This piece closes a toy's gearbox and steadies the tops of its shafts. Sizes are in mm from the output shaft's axis, with heights above the case's rim. The rim's corners are (-13,-13), (13,-13), (13,6), (30,6), (30,30), (-24.8,30), (-24.8,9) and (-13,-2), the first two rounded by 10, (13,6) and (-13,-2) by 2.2 and the other four by 2.6. The 2 mm output shaft ends at 2.7, turns at 156 rpm and pushes sideways with up to 15 N if the drive jams. Fixed 2 mm gear pins at (-13.1,18) and (-7.3,10) end at 3.1. The gear on the first pin is 17.2 across, and its hub ends 0.3 below the rim. The gear on the second pin, whose top is 4.1 below the rim, must not climb. A motor lies along x at y = 18 with its axis at rim height: body from x = 3 to 28, 20.1 wide and 15.1 high, a 5 mm pinion on its shaft out to x = -6.5, end bosses 6.15 and 10 across, terminals on top at x = 25.5, 8 apart. Bosses for 2.2 mm screws stand at (11.8,-11.8), (-27.1,20) and (-2,32.3). The gears are greased. 100,000 a year.

The lid is also the output shaft's top bearing, so I mould it in acetal and need no bush. The shaft runs in a blind 2.2 mm bore, which holds it over 2.4 mm: 15 N/(2 x 2.4) gives 3 MPa. Two pins in two round holes would fight any error in their spacing. The pin at (-13.1,18) therefore gets a round hole of 2.05 mm and sets the lid, while the other stands in a slot of 2.05 x 2.4 mm that points at the first. A 2.2 mm finger reaches down to 0.2 mm above the loose gear and keeps it in mesh. The walls are 1.5 mm. The flat roof is only 5 mm high, and a hump rises over the motor with 0.2 mm to spare. Half bores hold the motor's end bosses, and a 4 x 13 mm window lets the terminals out. Three ears, 1.6 mm thick, take the screws.

The part in CadQuery (millimetres):

```python
"""Gearbox lid. z counts from the floor under the toy: the case's rim is at z = 33.5."""

import math
import cadquery as cq

CASE_WALL = 1.5
PIN_DRAFT = 0.6
SMALL = dict(d=2.2, length=6.5, head=4.2, high=1.83, pilot=1.75, boss=4.4, well=4.9)
CASE_R = 0.7
SHAFT_D = 2
RUN_D = 2.2
SHAFT_Z = (10.2, 36.2)
PIN_L = 16
MIDDLE_AT, CROWN_AT = (-7.3, 10), (-13.1, 18)  # gear pins, 0.1 closer to the output shaft and to each other than the gears' nominal 12.5 and 10, as the load takes up the bores' play
MIDDLE_Z = (27.4, 29.4)
MOTOR_X = 3
MOTOR_Z = 33.5
MOTOR_L = 25
MOTOR_FLATS = 15.1
MOTOR_NOSE, MOTOR_TAIL = (6.15, 1.7), (10, 2.3)  # its bosses: across, long
LID_Z = 38.5
PIN_Z = 20.6
CASE_CORNER = 2.6
PIN_PLAY, PIN_SLOT = 0.05, 0.4  # the lid is set by the crown gear's pin; the middle gear's stands in a slot that points at it
CASE_PLAN = [(-13, -13), (13, -13), (13, 6), (30, 6), (30, 30), (-24.8, 30), (-24.8, 9), (-13, -2)]
LID_SCREWS = [(11.8, -11.8), (-27.1, 20), (-2, 32.3)]
LID_EAR_TURNS = (135, 0, -90)  # from each screw toward the wall


def tan(angle):
    return math.tan(math.radians(angle))


def block(x, y, z0, z1, radius, draft=PIN_DRAFT, edge=0.0):
    """A block over the ranges x and y that starts at z0 and tapers up toward z1, where its edge may be rounded."""
    width, depth = abs(x[1] - x[0]), abs(y[1] - y[0])
    lean = (z1 - z0) * tan(draft)
    start = cq.Sketch().rect(width, depth).vertices().fillet(radius).reset()
    end = cq.Sketch().rect(width - 2 * lean, depth - 2 * lean).vertices().fillet(radius).reset()
    part = (
        cq.Workplane("XY", origin=(sum(x) / 2, sum(y) / 2, z0))
        .placeSketch(start, end.moved(cq.Location((0, 0, z1 - z0))))
        .loft(ruled=True)
    )
    return part.faces(">Z").edges().fillet(edge) if edge else part


def about(middle, size):
    return middle - size / 2, middle + size / 2


def pins_z(spots, z0, z1, d, draft=PIN_DRAFT):
    """Bosses or core pins along z at (x, y): d across at z0, growing toward z1."""
    return cq.Workplane("XY", origin=(0, 0, z0)).pushPoints(spots).circle(d / 2).extrude(z1 - z0, taper=-draft)


EAR_T = 1.6


def bearing_of(a, b):
    return math.degrees(math.atan2(b[1] - a[1], b[0] - a[0]))


TO_CROWN = bearing_of(MIDDLE_AT, CROWN_AT)


def case_form(inset, z):
    """The gearbox from its parting at the motor's axis to the height z."""
    plan = cq.Wire.makePolygon([cq.Vector(x, y, MOTOR_Z) for x, y in CASE_PLAN], close=True)
    for corners, radius in ((CASE_PLAN[:2], 10), (CASE_PLAN[3:7], CASE_CORNER), (CASE_PLAN[2::5], 2.2)):
        plan = plan.fillet2D(radius, [v for v in plan.Vertices() if (round(v.X, 1), round(v.Y, 1)) in corners])
    outline = cq.Workplane("XY", origin=(0, 0, MOTOR_Z)).add(plan).toPending()
    if inset:
        outline = outline.offset2D(-inset)
    return outline.extrude(z - MOTOR_Z, taper=1)


def lid_ears(width, height):
    ears = cq.Workplane("XY")
    for (x, y), turn in zip(LID_SCREWS, LID_EAR_TURNS):
        ears = ears.add(
            cq.Workplane("XY", origin=(x, y, MOTOR_Z))
            .transformed(rotate=(0, 0, turn))
            .moveTo(0, -width / 2)
            .hLine(3.4)
            .vLine(width)
            .hLine(-3.4)
            .threePointArc((-width / 2, 0), (0, -width / 2))
            .close()
            .extrude(height, taper=PIN_DRAFT)
        )
    return ears


def motor_seat(x0, x1, d):
    return cq.Workplane("YZ", origin=(x0, CROWN_AT[1], MOTOR_Z)).circle(d / 2).extrude(x1 - x0)


TERMINAL_X, TERMINAL_Y = MOTOR_X + MOTOR_L - 2.5, 4


def hump_form(inset):
    """The lid's bulge over the motor."""
    top = MOTOR_Z + MOTOR_FLATS / 2 + 0.2 + CASE_WALL
    return block((MOTOR_X - 1.9 + inset, CASE_PLAN[3][0] - 0.08 - inset), about(CROWN_AT[1], 23.8 - 2 * inset), MOTOR_Z, top - inset,
                 CASE_CORNER - inset, 1, CASE_R + CASE_WALL - inset)


ceiling, y = LID_Z - CASE_WALL, CROWN_AT[1]
room = (
    case_form(CASE_WALL, ceiling)
    .cut(pins_z([(0, 0), MIDDLE_AT, CROWN_AT], MOTOR_Z + 0.3, ceiling + 0.5, 4.6))
    .cut(block((MOTOR_X - 1.8, MOTOR_X), (y - 6, y + 11.5), MOTOR_Z, ceiling + 0.5, 0.5, -PIN_DRAFT))
    .faces(">Z")
    .edges()
    .fillet(CASE_R)
)

part = case_form(0, LID_Z).union(hump_form(0))
for ear in lid_ears(SMALL["boss"] + 1, EAR_T).vals():
    part = part.union(cq.Workplane(obj=ear))
part = part.cut(room).cut(hump_form(CASE_WALL))

middle, crown = cq.Vector(*MIDDLE_AT), cq.Vector(*CROWN_AT)
finger = middle + (middle - crown).normalized() * 2.4  # keeps the middle gear down
part = part.union(pins_z([(finger.x, finger.y)], MIDDLE_Z[1] + 0.2, ceiling + 0.5, 2.2))

part = (
    part.cut(motor_seat(MOTOR_X - 3, MOTOR_X + 1, MOTOR_NOSE[0] + 0.1))
    .cut(motor_seat(MOTOR_X + MOTOR_L - 1, 40, MOTOR_TAIL[0] + 0.1))
    .cut(pins_z([(0, 0)], 30, SHAFT_Z[1] + 0.7, RUN_D, 0))
)

pin_sockets = (
    cq.Workplane("XY", origin=(0, 0, PIN_Z + PIN_L + 0.6))
    .pushPoints([CROWN_AT])
    .circle((SHAFT_D + PIN_PLAY) / 2)
    .pushPoints([MIDDLE_AT])
    .slot2D(SHAFT_D + PIN_SLOT, SHAFT_D + PIN_PLAY, TO_CROWN)
    .extrude(-4)
)
part = (
    part.cut(pin_sockets)
    .cut(pins_z(LID_SCREWS, 30, 40, SMALL["d"] + 0.3, 0))
    .cut(block(about(TERMINAL_X, 4), about(y, 2 * TERMINAL_Y + 5), 39, 45, 0.8, 0))
)

result = part
```
